- Clamps a 5 inch propeller on a rotor that turns anticlockwise seen from above, at up to 34,000 rpm.
- The motor's stud is M5, right-hand, and stands 12 mm above the propeller's seat.
- Between seat and part lie a 6 mm hub and a 1.3 mm washer with a flat top 12.1 mm across; 4.7 mm of stud is left.
- The hub seat is 13 mm across with a 5 mm bore.
- Peak motor torque is 0.05 N m. The speed controller also brakes the rotor electrically. A propeller that slips must not work the part loose.
- Students change propellers at the field with a simple tool.
- Needed: 800 a year.

On an anticlockwise rotor a slipping propeller lags clockwise, which drives a right-hand nut tighter. That holds only while the motor drives: under braking the propeller runs ahead, and a slip then loosens the nut. Against that the thread's hand doesn't help, only the clamp's grip. The part must spin true, so I turn it from 6061-T6 bar, as a bullet 9.4 mm across its foot and 11.6 mm long. It is anodised black.

The thread bore is 6.9 mm deep and the drilling 8.2 mm, so the 4.7 mm of stud never bottoms. A 1.5 mm cross hole, 7.3 mm up, takes a pin as a lever and lies clear above the stud's end.

Tightened to 0.4 N m, the nut clamps with about 0.4/(0.2 x 0.005) = 400 N. With friction of 0.2 at a mean radius of 4.5 mm, the hub holds 0.36 N m, seven times the motor's peak. Braking up to that peak doesn't slip a tight propeller either, but a slack nut can come undone, so its tightness is checked with the pin before each flight.

The model, in FreeCAD:

```python
"""Prop nut right."""

import math
import FreeCAD as App
import Part
from FreeCAD import Vector

STUD_D = 5
NUT_D, NUT_L, NUT_TIP_R = 9.4, 11.6, 1.7
NUT_THREAD, NUT_DRILL, M5_CORE = 6.9, 8.2, 4.2  # a bottoming tap leaves 5.7 of full thread, and the stud enters 4.7
TOMMY_D, TOMMY_AT = 1.5, 7.3


def tan(angle):
    return math.tan(math.radians(angle))


def tip_point(angle):
    """A point of the round tip as (radius, height), at an angle above the horizontal."""
    a = math.radians(angle)
    return NUT_TIP_R * math.cos(a), NUT_L - NUT_TIP_R + NUT_TIP_R * math.sin(a)


def nut_flank():
    """The bullet's side as (radius, height): its foot, its middle, and where the round tip begins."""
    return (NUT_D / 2, 0), (NUT_D / 2 - 0.95, NUT_L / 2), tip_point(30)


foot, middle, tip_from = [Vector(r, 0, z) for r, z in nut_flank()]
tip_r, tip_z = tip_point(60)
top = Vector(0, 0, NUT_L)

flank = Part.Arc(foot, middle, tip_from).toShape()
tip = Part.Arc(tip_from, Vector(tip_r, 0, tip_z), top).toShape()
bore = Part.makePolygon([
    top,
    Vector(0, 0, NUT_DRILL + M5_CORE / 2 / tan(59)),
    Vector(M5_CORE / 2, 0, NUT_DRILL),
    Vector(M5_CORE / 2, 0, NUT_THREAD),
    Vector(STUD_D / 2, 0, NUT_THREAD),
    Vector(STUD_D / 2, 0, 0.3),
    Vector(STUD_D / 2 + 0.3, 0, 0),
    foot,
])
profile = Part.Face(Part.Wire([flank, tip] + bore.Edges))
nut = profile.revolve(Vector(0, 0, 0), Vector(0, 0, 1), 360)

tommy = Part.makeCylinder(TOMMY_D / 2, NUT_D, Vector(-NUT_D / 2, 0, TOMMY_AT), Vector(1, 0, 0))
nut = nut.cut(tommy)

result = nut
Part.show(result)
```
